- Fixed half of the joint that holds a removable camera on a crawler's nose.
- Datum: the hull's front face, z forward along the camera's axis, y up. The key pin, the contact insert's rib and one of the hull's threads lie toward +y.
- Hull: 34 mm bore, 19.7 mm deep, then a 16 mm wire way. Six M2.5 threads at radius 20.7.
- Camera spindle: 17.95 mm plug from z -16 to -5 with an O-ring on it; 28.4 mm collar from -5 to -2. A 2.5 mm key pin at radius 11.9 reaches 9 mm behind the collar.
- Lock nut, 303 stainless: M30 x 1, from -2 to 3.8; its 35 mm rim starts at 5.8.
- Contact insert: 9.9 mm body, 3.3 mm long, with a side rib 2 mm wide; 12.2 mm shoulder facing rearward at -16.2.
- Load: 270 N across the axis at z 131.5.
- Sewage to 10 m depth; camera changed on site.
- 200 a year.

The thread is opened on site with dirty hands, so I want stainless rather than aluminium, which wears faster. But the nut is stainless too, and such a pair galls and can seize, the more so with grit in it: wipe both threads and coat them with anti-seize paste at each camera change. Nearly every surface is round about one axis: it is turned from 304 bar, then drilled.

A 33.94 mm spigot, 19.5 mm long, centres the socket in the hull and carries an O-ring groove at z -12.5. Inside, a floor at z -5 takes the spindle's collar, and the nut clamps it there. The 18 mm bore behind the floor guides the plug and is chamfered 0.8 mm to lead its O-ring in. The M30 thread starts 1.7 mm inside a wider mouth, which centres the nut before it engages.

A 2.6 mm hole takes the key pin. The contact insert sits on a step down to 10 mm, and a notch clocks its rib.

The tip load gives 270 x 131.5 = 35.5 N m. Tipping over the 49 mm flange, the most loaded screw takes about 330 N, or 97 MPa in M2.5. The heads sink only partly into the flange's cone: 2.5 mm high on a seat at z 2, they stand up to 2.3 mm proud of it at their outer edges.

CAD program (OpenSCAD, mm):

```openscad
// Nose socket. Origin: the hull's front face.

$fn = 96;
eps = 0.01;

CLEAR = 2.9;  // M2.5, ISO 273 medium
DRILL_POINT = 140;
GLAND = [2, 2.5];  // a 1.5 cord between shaft and bore: the width of its groove, and the step in diameter
SEAL_LEAD = 0.8;
RIB = 2;  // the notch that clocks a contact insert by its rib

HULL_FRONT = 150.5;
HEAD_X = 180.5;
NOSE = HULL_FRONT - HEAD_X;
SOCKET_D = 49;
SOCKET_TOP_D = 36;
SOCKET_H = 5.5;
SOCKET_SCREWS_R = 20.7;
SOCKET_SCREWS = 6;
SOCKET_SPIGOT = 34;
SOCKET_SPIGOT_CHAMFER = 0.6;
SOCKET_L = 19.5;
SOCKET_SEAL_Z = -12.5;
SOCKET_MOUTH = 1.7;
NUT_THREAD = 30;
SPINDLE_END = -46;
SPINDLE_WAY = 10;
SPINDLE_PLUG = 18;
STOP_FROM = -35;
STOP_TO = -32;
KEY_PIN = [2.5, 12];
KEY_PIN_R = 11.9;
PLUG_END = SPINDLE_END - 0.2;

spigot = SOCKET_SPIGOT - 0.06;
floor_z = STOP_FROM - NOSE;
end_z = PLUG_END - NOSE;
free = NUT_THREAD + 0.4;

// The corners of an O-ring's groove in a shaft, from below.
function gland(d, z) = [
    [d, z - GLAND[0] / 2],
    [d - GLAND[1], z - GLAND[0] / 2],
    [d - GLAND[1], z + GLAND[0] / 2],
    [d, z + GLAND[0] / 2]
];

// A turned shape from its corners [diameter, z].
module turned(points) {
    rotate_extrude()
        polygon([for (p = points) [p[0] / 2, p[1]]]);
}

// A blind hole down from z = 0, with the drill's point below its depth.
module drilled(d, depth, point = DRILL_POINT) {
    tip = d / 2 / tan(point / 2);
    turned([[0, eps], [d, eps], [d, -depth], [0, -depth - tip]]);
}

// A screw's hole down from z = 0, with a narrower one in its floor.
module stepped(d1, depth1, d2, depth2) {
    translate([0, 0, -depth1])
        cylinder(d = d1, h = depth1 + eps);
    translate([0, 0, -depth2 - eps])
        cylinder(d = d2, h = depth2 + eps);
}

module body() {
    turned(concat(
        [
            [SPINDLE_WAY, -SOCKET_L],
            [spigot - 2 * SOCKET_SPIGOT_CHAMFER, -SOCKET_L],
            [spigot, -SOCKET_L + SOCKET_SPIGOT_CHAMFER]
        ],
        gland(spigot, SOCKET_SEAL_Z),
        [
            [spigot, 0],
            [SOCKET_D, 0],
            [SOCKET_D, 1.2],
            [SOCKET_TOP_D, SOCKET_H],
            [free + 2 * SEAL_LEAD, SOCKET_H],
            [free, SOCKET_H - SEAL_LEAD],
            [free, SOCKET_H - SOCKET_MOUTH],
            [NUT_THREAD, SOCKET_H - SOCKET_MOUTH],
            [NUT_THREAD, floor_z + 2.5],
            [free, floor_z + 2.5],
            [free, floor_z],
            [SPINDLE_PLUG + 2 * SEAL_LEAD, floor_z],
            [SPINDLE_PLUG, floor_z - SEAL_LEAD],
            [SPINDLE_PLUG, end_z],
            [SPINDLE_WAY, end_z]
        ]
    ));
}

difference() {
    body();

    for (k = [0 : SOCKET_SCREWS - 1])
        rotate([0, 0, 30 + 360 * k / SOCKET_SCREWS])
            translate([SOCKET_SCREWS_R, 0, SOCKET_H])
                stepped(5, SOCKET_H - 2, CLEAR, SOCKET_H);

    translate([0, KEY_PIN_R, floor_z])
        drilled(KEY_PIN[0] + 0.1, KEY_PIN[1] + STOP_FROM - STOP_TO + 0.5);

    translate([0, SPINDLE_WAY / 2, -SOCKET_L - eps])
        cylinder(d = RIB, h = SOCKET_L + end_z + 2 * eps);
}
```
